In a three-pole contactor this part joins the armature to the carrier of the moving contacts, and shows at the front whether the contactor is closed. Datum: contactor axis; z from the mounting plate, contactor open.

- The carrier's top is at z 13.5, 19 by 94.8 mm (long side y). Two 2.9 mm tapping screws come up through it at y ±12. Three sprung contact bridges press up against this part at z 13.5.
- The armature is a 14 mm thick stack, 53 long, with its back at z 25.5 and a 3 mm cross pin, 18 long, at z 30.
- Two return springs, 5.5 outside and 4.5 inside, stand at y ±31 on z 25.5.
- It moves 5 mm forward in a trench 19.7 by 95.5. Springs oppose it with up to 41 N.
- The magnet frame, z 74.5 to 81.5, has guide slots 15.5 wide from y 32 outward on both sides. The cover's front is at z 92.5.
- Live contacts are close by. 3,000 a year.

It has to insulate the armature from live bridges and keep its shape beside a coil, so I use bakelite, compression moulded with the parting at the armature's seat.

The body is a 12 mm deep bar that closes the carrier and forms the stop for the bridges. Two cheeks, 2.35 thick, embrace the stack. The cross pin reaches 1.8 mm into each, and 41 N over 2 × 1.8 × 3 mm is only about 4 MPa. Their hole is drilled after moulding, since it runs across the mould's pull.

A post at each end rises to z 91.5. Open, it stands 1 mm below the cover's front; closed, 4 mm proud, which can be seen and felt. Draft narrows the posts as they rise, so they run freely in the frame's slots. A rib stiffens each post, and two bores in its top save thick material.

Pegs, 4 mm across, centre the return springs. The tapping screws cut their thread in 2.35 mm holes, 10 deep.

The part in build123d (millimetres):

```python
"""Armature yoke."""

from math import radians, tan
from build123d import *

DRAFT = 0.6
SLIP = 0.1  # play of the cross pin in its hole
PHASE = 24
SIDES = (1, -1)
CARRIER_X, CARRIER_Y, CARRIER_Z, YOKE_TOP = 9.5, 47.4, (2.5, 13.5), 25.5
CARRIER_SCREWS = [(0, s * PHASE / 2) for s in SIDES]
POST_Y, POST_HALF, POST_TOP, POST_RIB = 42.6, 7.9, 91.5, (3.2, 36.2)
POST_BORE_X, POST_BORE_D, POST_DIMPLES = 3.3, 5.5, (38.5, 45.5)
RETURN_Y = 31
RETURN_PEG = (4, 2.5)
STACK = 14
STACK_PLAY = 0.15
CORE_BACK = 9
ARMATURE_PIN_Z = 30
ARMATURE_PIN_D = 3
CUT = Mode.SUBTRACT
STANDING = (Align.CENTER, Align.CENTER, Align.MIN)


def span(half, middle=0):
    return middle - half, middle + half


def on_side(side, limits):
    return [side * limit for limit in limits]


def rise(sketch, z, draft=0, mode=Mode.ADD):
    """Extrudes a sketch from z[0] to z[1], up or down, narrowing by the draft."""
    solid = extrude(sketch, abs(z[1] - z[0]), dir=(0, 0, 1), taper=draft, mode=Mode.PRIVATE).solids()
    add([Pos(Z=z[0]) * (s if z[1] > z[0] else s.mirror(Plane.XY)) for s in solid], mode=mode)


def block(x, y, z, draft=0, mode=Mode.ADD, r=0):
    """A rectangular pad or pocket between the given limits."""
    with BuildSketch() as plan:
        with Locations((sum(x) / 2, sum(y) / 2)):
            sides = abs(x[1] - x[0]), abs(y[1] - y[0])
            RectangleRounded(*sides, r) if r else Rectangle(*sides)
    rise(plan.sketch, z, draft, mode)


def pocket(x, y, z, r=0):
    block(x, y, z, DRAFT, CUT, r)


def boss(places, d, z, draft=0, mode=Mode.ADD):
    """Round pads of diameter d at z[0]."""
    height = abs(z[1] - z[0])
    radii = [d / 2, d / 2 - height * tan(radians(draft))]
    with Locations(*[(x, y, min(z)) for x, y in places]):
        if draft:
            Cone(*(radii if z[1] > z[0] else radii[::-1]), height, align=STANDING, mode=mode)
        else:
            Cylinder(d / 2, height, align=STANDING, mode=mode)


def holes(places, d, z, draft=0):
    boss(places, d, z, draft, CUT)


def cored(places, d, z):
    """Moulded holes that open at z[0] and narrow to d at z[1]."""
    holes(places, d, z[::-1], -DRAFT)


def cross_hole(at, along, d, length):
    with Locations(Plane(at, z_dir=along)):
        Cylinder(d / 2, length, mode=CUT)


def yoke_moulding():
    """Closes the carrier and holds the armature; its two posts show the contactor's state and work it by hand."""
    low = CARRIER_Z[1]
    with BuildPart() as part:
        block(span(CARRIER_X), span(CARRIER_Y), (YOKE_TOP, low), DRAFT)
        for s in SIDES:
            block((s * (STACK / 2 + STACK_PLAY), s * CARRIER_X), span(7), (YOKE_TOP, YOKE_TOP + CORE_BACK), DRAFT)
            block(span(POST_HALF), span(CARRIER_Y - POST_Y, s * POST_Y), (YOKE_TOP, POST_TOP), DRAFT, r=2)
            block(span(POST_RIB[0]), on_side(s, (POST_RIB[1], POST_Y)), (YOKE_TOP, POST_TOP), DRAFT)
            holes([(x, s * POST_Y) for x in span(POST_BORE_X)], POST_BORE_D, (POST_TOP, POST_TOP - 14), DRAFT)
            pocket(span(POST_BORE_X), span(0.9, s * POST_Y), (POST_TOP, POST_TOP - 4))
            holes([(0, s * y) for y in POST_DIMPLES], 1.8, (POST_TOP, POST_TOP - 0.5), 45)
            boss([(0, s * RETURN_Y)], RETURN_PEG[0], (YOKE_TOP, YOKE_TOP + RETURN_PEG[1]))
        cored(CARRIER_SCREWS, 2.35, (low, low + 10))
    return part.part


with BuildPart() as part:
    add(yoke_moulding())
    cross_hole((0, 0, ARMATURE_PIN_Z), (1, 0, 0), ARMATURE_PIN_D + SLIP, 2 * CARRIER_X)

result = part.part
```
